Each carrying handle of a survey boat is a tube, 28 mm outside and 25 mm inside, standing on two upright posts, and this piece closes one end of the tube and joins it to its post. The post is 16 mm across, its axis lies 9 mm beyond the tube's end and square to the tube, and its top stands 11 mm below the tube's axis; an M5 cap screw, with a head 8.5 mm wide and 5 mm high, comes down through piece and post from above. A laden lift puts 265 N on the handle, half of it here, wet hands must find no sharp edge, and 800 pieces are wanted a year.

It is a round plug with one cross hole, so I turn it from 6061-T6 bar and mill only that hole, its seats and their rims. The body matches the tube at 28 mm. A 24.8 mm spigot, 12 mm long, goes into the bore with 0.1 mm all round for adhesive. A 9 mm radius rounds the free end for the hand.

The post's seat is a 16.5 mm counterbore, 3 mm deep from the lowest line of the body, which stops the post from wandering sideways. Its edge, with the rounding, ends 0.65 mm short of the tube, so the tube needs no notch. From above, a 10 mm counterbore 8.5 mm deep sinks the screw head 3.5 mm below the crown. Between the two seats 16.5 mm of metal remains under clamp.

The upper seat's rim is rounded by 0.5 mm and the lower by 0.1 mm, ahead of anodising. Left unbroken, they miss the need for no sharp edge: the upper one, on the crown within a hand's reach, is as keen as 69 degrees, and the lower one as 54. The lower takes no more: at the sides, where the body curves away, the wall that holds the post is only 0.3 mm high. The rounding leaves 0.1 mm of it there, but 0.9 mm just 30 degrees further round, which stops the post.

Strength is no issue: 132 N acting 9 mm from the spigot gives 1.2 N m, less than 1 MPa in it. Black anodising protects it from wet and wear.

The model, in CadQuery:

```python
"""Handle end. A domed plug for the tube, whose axis is z; the free end is at +z. Its post stands at z = 0, along x; +x points down in use."""

import cadquery as cq

BOND = 0.1  # adhesive gap all round the spigot, in the tube's bore
HANDLE_D = 28
HANDLE_WALL = 1.5
HANDLE_TIP, HANDLE_NOSE_R, HANDLE_REACH, HANDLE_SPIGOT = 17, 9, 9, 12
POST_D = 16
POST_SINK = 3
HANDLE_COUNTERBORE = (10, 8.5)  # across and deep; each handle's two screws are driven from above
SEAT_RIM_RS = (0.5, 0.1)  # no sharp edge for the hand: round the screw head's seat, and the post's
LEAD_IN = 0.5
HANDLE_SPIGOT_D = HANDLE_D - 2 * (HANDLE_WALL + BOND)

end = (
    cq.Workplane("XY", origin=(0, 0, -HANDLE_REACH))
    .circle(HANDLE_D / 2)
    .extrude(HANDLE_REACH + HANDLE_TIP)
    .faces("<Z")
    .workplane()
    .circle(HANDLE_SPIGOT_D / 2)
    .extrude(HANDLE_SPIGOT)
    .edges(">Z")
    .fillet(HANDLE_NOSE_R)
    .edges("<Z")
    .chamfer(LEAD_IN)
    .rotate((0, 0, 0), (0, 0, 1), 90)  # its seam lies clear of both seats
)

post_seat = cq.Workplane(cq.Plane(origin=(HANDLE_D / 2, 0, 0), xDir=(0, 0, 1), normal=(1, 0, 0)))
end = end.copyWorkplane(post_seat).cboreHole(5.5, POST_D + 0.5, POST_SINK, HANDLE_D + 1)

screw_seat = (
    cq.Workplane("ZY", origin=(-HANDLE_D / 2 + HANDLE_COUNTERBORE[1], 0, 0))
    .circle(HANDLE_COUNTERBORE[0] / 2)
    .extrude(2 * HANDLE_COUNTERBORE[1])  # half of it stands above the crown
)
end = end.cut(screw_seat)

for side, radius in zip((-1, 1), SEAT_RIM_RS):  # the seats' rims are the only free curves
    end = end.edges().filter(lambda e: e.geomType() == "BSPLINE" and side * e.Center().x > 0).fillet(radius)

result = end
```
